Holds the shock absorber that ends a slide table's outward stroke. Heights are from the body's base, widths from its flank, lengths back from its front face.

- The flank has two M8 threads, 8.5 and 25 mm up, 13.5 mm back, 15 mm tapped.
- The body's top is 33 mm up, with a 3 mm chamfer at the flank.
- Absorber: M14 × 1.5, axis along the stroke, 44 mm up and 5 mm outside the flank. It is adjusted by turning and locked by a 6 mm nut at the front.
- It pushes forward with 800 N on average.
- The table slides past, 7 mm inside the flank. Its top is 55 mm up, and tooling may overhang it.
- The moving stop comes as near as 25 mm back.
- At most 20 mm out from the flank.
- 1,500 a year.

The absorber pushes 27 mm above the middle of the screws, so the bracket wants to tip forward. Push and tilt together load the upper M8 with 400 + 800 × 27/16.5 = 1.7 kN. At 18 N m its friction holds about the same, which is no margin. The head therefore steps 5.5 mm inward over the body, and this knee bears on the body's top. The radius in its corner is 2.5 mm, 0.5 mm smaller than the body's chamfer, so the knee lies flat. A radius of 3.25 mm would catch the chamfer's upper edge by 0.01 mm. The table still passes with 1.5 mm to spare.

The bracket is 16 mm long and 16 mm out from the flank. The absorber's thread runs the full 16 mm and has at least 3.5 mm of metal round it between the countersinks. Recesses 8 mm deep bring the screw heads flush. Its top, at 54.5 mm, stays under the tooling.

6061-T6 is light and strong enough. It is milled from flat bar in three set-ups and anodised.

The part in CadQuery (millimetres):

```python
"""Front bracket.

x runs forward from its rear face, which lies 21.5 mm back from the body's front face; y runs up from the body's base, z out from its flank.
"""

import cadquery as cq

EDGE = 0.3  # broken edges
LEAD = 0.5  # lead-in chamfers
BODY_H = 33
BODY_W = 84
FLANK = BODY_W / 2
ABSORBER_D = 14
FRONT_LINE = (44, 47)  # (y, z) of the absorber's axis, with z from the body's middle plane
ABSORBER_COUNTERSINK = 0.8
BRACKET_FOOT = 0.5
FRONT_TOP = 54.5
FRONT_T = 16
FRONT_H = 16
FRONT_DROP = 5.5
FRONT_CHAMFER = 3
FRONT_KNEE = BODY_H
FRONT_KNEE_R = 2.5  # clears the body's 3 mm chamfer, so that the knee lies flat
FRONT_HEAD_SINK = 8
FRONT_SCREW_Y = (8.5, 25)


def front_outline():
    """The front bracket in (y, z): a foot on the body's flank, and a head whose knee bears on the body's top and keeps it square."""
    return (
        cq.Workplane("YZ")
        .moveTo(BRACKET_FOOT, 0)
        .lineTo(FRONT_KNEE - FRONT_KNEE_R, 0)
        .tangentArcPoint((FRONT_KNEE, -FRONT_KNEE_R), relative=False)
        .lineTo(FRONT_KNEE, -FRONT_DROP)
        .lineTo(FRONT_TOP, -FRONT_DROP)
        .lineTo(FRONT_TOP, FRONT_H - FRONT_CHAMFER)
        .lineTo(FRONT_TOP - FRONT_CHAMFER, FRONT_H)
        .lineTo(BRACKET_FOOT, FRONT_H)
        .close()
    )


bracket = front_outline().extrude(FRONT_T).faces("<X or >X").edges().chamfer(EDGE)

# absorber thread
bore_rim = cq.selectors.RadiusNthSelector(-1)
bracket = (
    bracket.copyWorkplane(cq.Workplane("YZ", origin=(FRONT_T, 0, 0)))
    .pushPoints([(FRONT_LINE[0], FRONT_LINE[1] - FLANK)])
    .hole(ABSORBER_D)
)
bracket = bracket.faces(">X").edges(bore_rim).chamfer(LEAD)
bracket = bracket.faces("<X").edges(bore_rim).chamfer(ABSORBER_COUNTERSINK)

# screw holes
bracket = (
    bracket.copyWorkplane(cq.Workplane("XY", origin=(0, 0, FRONT_H)))
    .pushPoints([(FRONT_T / 2, y) for y in FRONT_SCREW_Y])
    .cboreHole(8.2, 14, FRONT_HEAD_SINK)
)
bracket = bracket.faces(">Z").edges("%CIRCLE").chamfer(0.2)

result = bracket
```
